Design the first link of a robot hand's ring finger. Origin: the knuckle axis; y to the back, z along the finger.

- Knuckle: 3 mm pin; bush noses 10.1 mm apart, ears 11.1 mm apart.
- Worm wheel: 6 mm wide, hub radius 5.7, held to the link by a 1.5 mm pin at z = 4.
- A 2.5 mm dowel fixed to the knuckle lies at y = 1, z = 10.1 with the finger open. The link must meet it 2° past open, as the zero stop.
- From that dowel a 2 mm thick rod runs inside the link to the fingertip, pulling 130 N.
- Fingertip: 3 mm pin at z = 35, 9.5 mm wide over its bushes. Its rubber hood, 8.2 mm wide, covers the back as far as the pin. A spring leg needs a wall at y = 5.1.
- A rubber pad is bonded to the palm side.

The base turns 81°. A carried handle pushes 50 N toward the back at z = 45. Fingers are 18.2 mm apart. One thousand a year.

The rod needs a way through and the palm side must stay open for the curling tip, so the link is a channel with its back to the outside. It is milled from 7075 and hard anodised.

It is 13 mm wide. The channel is 9.6 mm wide, which gives the fingertip's bushes 0.05 mm each side and leaves 1.7 mm ears. The back wall is 1.6 mm thick and ends 1.5 mm before the second pin, to make room for the hood.

At the base the sides step in to 10 mm, to pass between the knuckle's ears, and a 6.1 mm slot takes the wheel. A hollow behind the neck clears the dowel and meets it at the zero stop.

The hollow makes the weakest section: two cheeks 4.2 mm deep, 3.45 mm wide at the palm face but only 1.95 mm behind, 13 mm³ in all. The handle's 50 N × 35 mm and the rod's pull bend it with about 2.3 N m, or 180 MPa, against some 500 MPa yield.

The part in CadQuery (millimetres):

```python
"""Ring link."""

import math
import cadquery as cq

WHEEL_SLOT = 6.1
DRIVE_PIN_D, DRIVE_PIN_R = 1.5, 4  # also the overload fuse: it shears at 1.45 kN, or 5.8 N m, before the teeth yield at 7.3
BUSH_BORE = 3
CUTTER_R = 2.1
DOWEL_D = 2.5
LINK_LENGTH = 35
HUB_W, HUB_R = 10, 4.8
LINK_W, CHANNEL_W, CHANNEL_BACK = 13, 9.6, 5.1
LINK_BACK, LINK_ROUND, LINK_NECK = 6.7, 3, 13.2
CHANNEL_START, BACK_START, BACK_SHORT = 14.5, 17, 1.5
ROD_BASE = (1, 10.1)  # the rod's pin from the first axis
HOME = 2


def belt(x, *circles):
    """The outline that runs anticlockwise round circles (y, z, r) at x; r = 0 is a corner, a negative r a hollow."""
    spans = []
    for (u0, v0, r0), (u1, v1, r1) in zip(circles, circles[1:] + circles[:1]):
        way = math.atan2(v1 - v0, u1 - u0) - math.asin((r1 - r0) / math.hypot(u1 - u0, v1 - v0))
        out = (math.sin(way), -math.cos(way))
        spans.append(((u0 + out[0] * r0, v0 + out[1] * r0), (u1 + out[0] * r1, v1 + out[1] * r1)))
    outline = cq.Workplane("YZ", origin=(x, 0, 0)).moveTo(*spans[0][0])
    for (_, b), (c, _) in zip(spans, spans[1:] + spans[:1]):
        outline = outline.lineTo(*b)
        if math.dist(b, c) > 1e-6:
            outline = outline.tangentArcPoint(c, relative=False)
    return outline.close()


def pocket(width, y0, y1, z0, z1):
    """A cutter along y between its limits, with the cutter's radius in its corners."""
    return (
        cq.Workplane("XY", origin=(0, y0, z0))
        .box(width, y1 - y0, z1 - z0, centered=(True, False, False))
        .edges("|Y")
        .fillet(CUTTER_R)
    )


def link_outline(length):
    """The hollow behind the neck meets the knuckle's dowel at home."""
    reach = math.hypot(*ROD_BASE)
    angle = math.atan2(ROD_BASE[1], ROD_BASE[0]) + math.radians(HOME)
    shift = CUTTER_R - DOWEL_D / 2
    hollow = (reach * math.cos(angle) + shift * math.sin(angle), reach * math.sin(angle) - shift * math.cos(angle))
    return belt(0, (0, 0, HUB_R), (*hollow, -CUTTER_R), (LINK_BACK - 1.5, LINK_NECK + 1.8, 1.5), (LINK_BACK - 3, length - 2, 3), (0, length, HUB_R))


def link_relief(x):
    """Where the link's sides step in to pass between the knuckle's ears."""
    return belt(x, (-9, -9, 0), (12, -9, 0), (12, LINK_NECK, 0), (*ROD_BASE, LINK_NECK - ROD_BASE[1]), (-9, 2.5, 0))


def make_first_link(length):
    link = link_outline(length).extrude(LINK_W / 2, both=True)
    envelope = (
        cq.Workplane("XY", origin=(0, -20, -60))
        .box(LINK_W, LINK_BACK + 20, 120, centered=(True, False, False))
        .edges("|Z")
        .fillet(LINK_ROUND)
    )
    link = link.intersect(envelope)
    for s in (1, -1):
        link = link.cut(link_relief(s * HUB_W / 2).extrude(s * 3))
    link = link.cut(pocket(WHEEL_SLOT, -10, 10, -10, BACK_START))
    link = link.cut(pocket(CHANNEL_W, CHANNEL_BACK - 15, CHANNEL_BACK, CHANNEL_START, length + 10))
    # where the link's back ends between its ears, for the fingertip's hood
    link = link.cut(pocket(CHANNEL_W, 0, 10, length - BACK_SHORT, length + 10))
    bores = cq.Workplane("YZ").pushPoints([(0, 0), (0, length)]).circle(BUSH_BORE / 2).extrude(LINK_W, both=True)
    drive_pin = cq.Workplane("YZ").center(0, DRIVE_PIN_R).circle(DRIVE_PIN_D / 2).extrude(LINK_W, both=True)
    return link.cut(bores).cut(drive_pin)


result = make_first_link(LINK_LENGTH)
```
